A copper rod, 10 mm across, is soldered to the centre contact of an RF connector and runs level into the box. The contact must bear no load, so the rod needs a support of its own, and that is your part.

It stands on an earthed 2 mm shelf, whose top face is the datum. The rod's axis is 25 mm above it. An M4 × 12 screw with a 0.9 mm spring washer comes up through the shelf. At assembly the rod is slid in endways, and after that it must neither move nor turn. It can be locked from above only. The rod carries 6.3 A rms at 13.56 MHz and stands at 450 V peak. The air around it may reach 50 C, and the rod runs warmer. One per box, 300 a year.

The post has to insulate, stay stiff when warm and hold a thread. PEEK does all three, and a turned post needs no tool.

It is 16 mm across and 38 mm high. The cross hole is 10.2 mm, so the rod slides in easily, with 2.9 mm of wall on each side. Its centre is at 25.1 mm, not 25. A set screw from above presses the rod on to the bottom of the hole, and its axis then lies at exactly 25 mm, in line with the connector.

The height follows from that screw: the rod's top is at 30 mm, and an M4 × 8 set screw ends flush at 38.

The foot is tapped M4, 14 mm deep, which leaves 6 mm of solid PEEK below the rod. The fixing screw reaches 9.1 mm up, so earthed steel stays 10.9 mm from the live rod.

The model, in OpenSCAD:

```openscad
// Feed post.

$fn = 96;

PLAY = 0.2;
SHELF_Z = 171;
INPUT_Z = 196;
POST_TAP = 14;
FEED_D = 10;
FEED_POST_D = 16;
FEED_POST_H = 38;
FEED_EYE_Z = INPUT_Z - SHELF_Z + PLAY / 2;
TAP_D = 4;
eps = 0.01;


module disc(d, z0, z1) {
    translate([0, 0, z0])
        cylinder(d = d, h = z1 - z0);
}


module cross_hole(d, z) {
    translate([0, 0, z])
        rotate([0, 90, 0])
            cylinder(d = d, h = FEED_POST_D + 2, center = true);
}


difference() {
    disc(FEED_POST_D, 0, FEED_POST_H);
    disc(TAP_D, -eps, POST_TAP);
    disc(TAP_D, FEED_EYE_Z, FEED_POST_H + eps);
    cross_hole(FEED_D + PLAY, FEED_EYE_Z);
}
```
